Wanted: the plate between a tool changer's body and the robot flange, which also closes the air cylinder. Datum: the body's rear face; depths run toward the robot, and Y points at the flat.

- Body outline: 55 mm round, with a flat 20 mm from the axis and R9 corners.
- Cylinder mouth: 26.8 mm. A 27 × 1.5 O-ring lies round it in a recess of the body, 30.4 across and 1.2 deep. Unlock air enters 2.75 mm inside the mouth and must stay open.
- The locked piston reaches 0.5 mm deep at 23.5 across; its 14 mm stop must land at 1.8. A 7.6 mm screw head behind it reaches 4.0.
- M2.5 threads in the body at (±7, ±16).
- Flange: 25 H7 recess; four M6 bolts on a 40 mm circle, 45° to the axes; 6 mm dowel at 20 mm, opposite the flat.
- Load: 7 bar, and 380 N from the piston.
- 1,500 a year, under 3 mm between body and flange.

The loads are modest and the arm carries every gram, so I choose 6061-T6, anodised. Both registers are round and are turned; the outline with its flat is then milled and the holes drilled.

The rim is 2.5 mm thick, which sinks the countersunk M2.5 heads and leaves about 0.95 mm of straight hole under them. These screws only hold the plate until the M6 bolts clamp it. Even alone they carry 0.7 × π/4 × 30.4² = 508 N, about 37 MPa each.

A 26.74 mm pilot centres the plate in the cylinder's mouth and backs the O-ring. It is 2.7 mm high, just short of the air hole. On the robot side a 24.98 mm spigot, 3 mm high, fits the flange.

The middle is stepped: 24.2 mm wide for the piston, then a 15 mm floor that stops it, then a 9 mm pocket that clears the screw head by 0.3 mm. The dowel passes through a 6.1 mm hole, so it does not fight the spigot.

The part in FreeCAD (millimetres):

```python
"""Rear plate. Closes the cylinder. Its face on the body is z = 0; Z points into the body, against the brief's depths."""

import FreeCAD as App
import Part
from FreeCAD import Vector
from math import atan2, cos, degrees, radians, sin, sqrt, tan

DRILL_POINT = 140
EDGE = 0.3  # broken edges and lead-ins
SMALL_EDGE = 0.2
BODY_D = 55
FLAT_Y = 20  # from the axis
FLAT_R = 9
BOLT_CIRCLE = 40
BOLT_ANGLES = (45, 135, 225, 315)
BOLT_HOLE = 6.6  # for M6
SPIGOT_D = 24.98  # 25 h7
SPIGOT_H = 3
DOWEL_AT = (0, -BOLT_CIRCLE / 2)
DOWEL_CLEAR = 6.1
PLATE_T = 2.5
PILOT_D = 26.74
PILOT_H = 2.7
RECESS = (24.2, 3.7)  # takes the piston's rear: diameter and depth, which here and in the next two counts from the pilot's end
STOP_ROOM = (15, 4.5)  # its floor stops the piston
HEAD_ROOM = (9, 7)  # for the screw head behind the piston
PLATE_SCREWS = [(x, y) for y in (16, -16) for x in (7, -7)]
PLATE_SCREW_HOLE = 2.7
PLATE_HEAD_D = 5.6
PLATE_SCREW_SUNK = 0.1
PLATE_SINK = (PLATE_HEAD_D - PLATE_SCREW_HOLE) / 2 + PLATE_SCREW_SUNK


def polar(radius, angle):
    return radius * cos(radians(angle)), radius * sin(radians(angle))


def point_length(d):
    return d / 2 / tan(radians(DRILL_POINT / 2))


def turned(outline):
    """A solid of revolution about Z from (radius, z) corners."""
    points = [Vector(r, 0, z) for r, z in outline]
    section = Part.Face(Part.makePolygon(points + points[:1]))
    return section.revolve(Vector(0, 0, 0), Vector(0, 0, 1), 360)


def stepped_hole(*steps, sink, point=True):
    """The room of a hole that runs down from z = 0 in (diameter, depth) steps, with a chamfered mouth and the drill's point."""
    outline, top = [(0, 0), (steps[0][0] / 2 + sink, 0)], sink
    for d, depth in steps:
        outline += [(d / 2, -top), (d / 2, -depth)]
        top = depth
    return turned([*outline, (0, -top - point * point_length(steps[-1][0]))])


def flatted_outline():
    """The rear outline of body and rear plate: the full round, less the flat."""
    y = FLAT_Y - FLAT_R
    x = sqrt((BODY_D / 2 - FLAT_R) ** 2 - y ** 2)  # centre of the corner's rounding
    angle = degrees(atan2(y, x))
    round_x, round_y = polar(BODY_D / 2, angle)
    dx, dy = polar(FLAT_R, (angle + 90) / 2)
    flat_right, flat_left = Vector(x, FLAT_Y, 0), Vector(-x, FLAT_Y, 0)
    round_right, round_left = Vector(round_x, round_y, 0), Vector(-round_x, round_y, 0)
    return Part.Face(Part.Wire([
        Part.LineSegment(flat_left, flat_right).toShape(),
        Part.Arc(flat_right, Vector(x + dx, y + dy, 0), round_right).toShape(),
        Part.Arc(round_right, Vector(0, -BODY_D / 2, 0), round_left).toShape(),
        Part.Arc(round_left, Vector(-x - dx, y + dy, 0), flat_left).toShape(),
    ]))


def rearward(z, x=0, y=0):
    """A placement at that height that faces the robot, with Y still toward the flat."""
    turn = App.Placement(Vector(0, 0, z), App.Rotation(Vector(0, 1, 0), 180))
    return (turn * App.Placement(Vector(x, y, 0), App.Rotation())).toMatrix()


plate = flatted_outline().extrude(Vector(0, 0, -PLATE_T))
plate = plate.makeChamfer(SMALL_EDGE, [e for e in plate.Edges if e.CenterOfMass.z < -PLATE_T + 0.01])
pilot = turned([(0, 0), (PILOT_D / 2, 0), (PILOT_D / 2, PILOT_H - EDGE), (PILOT_D / 2 - EDGE, PILOT_H), (0, PILOT_H)])
spigot = turned([(0, 0), (SPIGOT_D / 2, 0), (SPIGOT_D / 2, SPIGOT_H - EDGE), (SPIGOT_D / 2 - EDGE, SPIGOT_H), (0, SPIGOT_H)])
plate = plate.fuse(pilot).fuse(spigot.transformed(rearward(-PLATE_T))).removeSplitter()

for x, y in [polar(BOLT_CIRCLE / 2, angle) for angle in BOLT_ANGLES]:
    plate = plate.cut(stepped_hole((BOLT_HOLE, PLATE_T), sink=SMALL_EDGE).transformed(rearward(-PLATE_T, x, y)))
plate = plate.cut(stepped_hole((DOWEL_CLEAR, PLATE_T), sink=SMALL_EDGE).transformed(rearward(-PLATE_T, *DOWEL_AT)))
for x, y in PLATE_SCREWS:
    plate = plate.cut(stepped_hole((PLATE_SCREW_HOLE, PLATE_T), sink=PLATE_SINK).transformed(rearward(-PLATE_T, x, y)))
plate = plate.cut(stepped_hole(RECESS, STOP_ROOM, HEAD_ROOM, sink=EDGE, point=False).translated(Vector(0, 0, PILOT_H)))

result = plate
Part.show(result)
```
